The cabinet doors of our screw driving machine turn on M5 shoulder screws, and the 2.5 mm wall of the door rails is too thin to hold them. Design the piece that gives each screw its thread.

The rails are 40 × 60 mm steel tube, 40 mm deep from front to back, with 1.5 mm inside corner radii. Take the tube's end and its middle line as datum. Four pieces go inside, against the wall, reached from the open end before the frame is closed. Their screws stand 16 mm from the end and 9 mm off the middle. Two more go on top of the lower rail, 251 mm from the end and 10 mm off the middle, and carry a sliding door stay 6 mm above the rail. The screws have a 6 mm shoulder and 9.5 mm of thread, and the rail has a 6.2 mm hole through its wall at each of them.

A door weighs 35 N, its centre is 265 mm from the pivots, and these are 450 mm apart. One design for all six places; 720 a year.

The sideways load on a pivot is only 35 × 265 / 450 = 21 N, so thread length and room decide the shape. It is a plain block of S235, which welds to the rail, sawn from flat bar and tapped M5 right through.

The thickness is 6 mm. That gives the screw 7.5 turns, where the tube wall alone would give three, and it is also the height at which the stay has to slide.

Inside the tube the side wall is 17.5 mm from the middle line. With the screw at 9 mm and a corner radius of 1.5 mm, 7 mm is left on that side, so the block is 14 mm wide with its hole in the centre. It is 25 mm long, which leaves 3.5 mm to the tube's end, where the welder can reach it. The same block fits on top of the rail, and being symmetrical it can't be put in the wrong way round.

The part in FreeCAD (millimetres):

```python
"""Pivot pad. The origin is on the hole's axis, in the face that lies against the rail; x runs along the rail and z away from its wall."""

import FreeCAD as App
import Part
from FreeCAD import Vector

PIVOT_PAD = (25, 14, 6)

length, width, thick = PIVOT_PAD
pad = Part.makeBox(length, width, thick, Vector(-length / 2, -width / 2, 0))
pad = pad.cut(Part.makeCylinder(5 / 2, thick))

result = pad
Part.show(result)
```
